A battery cartridge of 23 kg is pulled from its shelf and lifted by a bar at its front. The bar is this part.

- Two upright cheeks of 1.5 mm steel hold it. Their outer faces are 104 mm apart, and each has a round hole of 18.1 mm.
- The cheeks are already folded and welded to the cartridge when the bar goes in from the side.
- It must not slide out, and should need no loose fasteners that could drop into a live cabinet.
- Cartridges are 107 mm wide and stand side by side at a pitch of 109 mm, and each must slide past its neighbours' bars.
- Worst load: 226 N, taken as acting at the middle of the bar.
- Bare hands hold it, indoors at 0 to 40 °C.
- We need 16,000 a year.

A tube can lock itself in the cheeks. It is pushed through both holes, and its ends are then flared to 21 mm outside them, so there is no screw to work loose and no weld to clean.

The holes call for 18 mm outside, which is also a comfortable size for the hand. A wall of 1 mm is enough. With 226 N at the middle of the 101 mm between the cheeks, the bending moment is 226 × 101 / 4 = 5,700 Nmm. The tube's section modulus is 215 mm³, which gives 27 N/mm², far below the 235 at which this steel yields.

The flares are 1 mm thick, so the finished grip is 106 mm long. At a pitch of 109 mm that leaves 3 mm between neighbouring grips. A cartridge that slides past is wider than its grip, and clears the next bar by 109 − 53 − 53.5 = 2.5 mm.

Mild steel flares without cracking. The tube is sawn, tumbled to take the burrs off, and zinc-plated before it is fitted. That keeps the plating bath away from the cartridge.

The model, in OpenSCAD:

```openscad
// Cartridge grip.

$fn = 96;

FRONT_W = 104;
GRIP_D = 18;
GRIP_WALL = 1;

r = GRIP_D / 2;
end = FRONT_W / 2;
wall = GRIP_WALL;

// (radius, z) of the upper half
half = [[r, end], [r + 1.5, end], [r + 1.5, end + wall], [r - wall, end + wall]];

// a tube whose ends are flared over the cheeks
module grip() {
    rotate_extrude()
        polygon(concat(half, [for (i = [len(half) - 1 : -1 : 0]) [half[i][0], -half[i][1]]]));
}

grip();
```
